A rover's rear axle swings ±4° on a fixed pin, and this part passes the axle's forward thrust from a bush flange to the pin's shoulder. The pin's journal is 39.9 mm in diameter. Its shoulder is 53 mm across with a 1 mm chamfer, and a 3 mm fillet fills the corner between them. The bush flange, 53 mm across with a 40 mm bore, faces the shoulder 6 mm away. Both driven wheels together can push with 1.4 kN. Dust and water reach the joint. Five rovers are built a year, each with one such part.

The bush flange can't run on the shoulder itself, because the 3 mm fillet would lift it off and cut into its edge. A 6 mm ring fills the gap and gives the flange a flat face.

A 3.5 mm chamfer on one end of the bore straddles the fillet. At its middle it stays about 1.3 mm clear, and at the shoulder it ends 0.55 mm outside the fillet, of which the play in the bore can take 0.05 mm. A 3 mm chamfer would end only 0.05 mm outside; the play would use that up, and a fillet cut slightly large would carry the ring on its curve. The other end keeps its full face for the bush: 1400 N over 950 mm² is 1.5 MPa. On the shoulder side a band from 47 to 51 mm is left, with 4.5 MPa.

The 40 mm bore slides over the journal with 0.1 mm of play. The ring is turned from stainless steel 304 and left bare. C45 would be the plain choice, but blackening alone won't keep rust off a face that water reaches, and rust would grind away the bush flange. The outside matches the shoulder at 53 mm.

CAD program (FreeCAD, mm):

```python
"""Pivot ring, of bare stainless steel 304."""

import FreeCAD as App
import Part
from FreeCAD import Vector

PIN_D = 40
PIN_ROOT_D = 53
PIN_FILLET = 3
PIN_RING_T = 6

ring = Part.makeCylinder(PIN_ROOT_D / 2, PIN_RING_T)
ring = ring.cut(Part.makeCylinder(PIN_D / 2, PIN_RING_T + 2, Vector(0, 0, -1)))

bore_edge = [
    e for e in ring.Edges
    if isinstance(e.Curve, Part.Circle)
    and abs(e.Curve.Radius - PIN_D / 2) < 1e-6
    and abs(e.Curve.Center.z) < 1e-6
]
ring = ring.makeChamfer(PIN_FILLET + 0.5, bore_edge)  # clear of the fillet, even with the bore's play to one side

result = ring
Part.show(result)
```
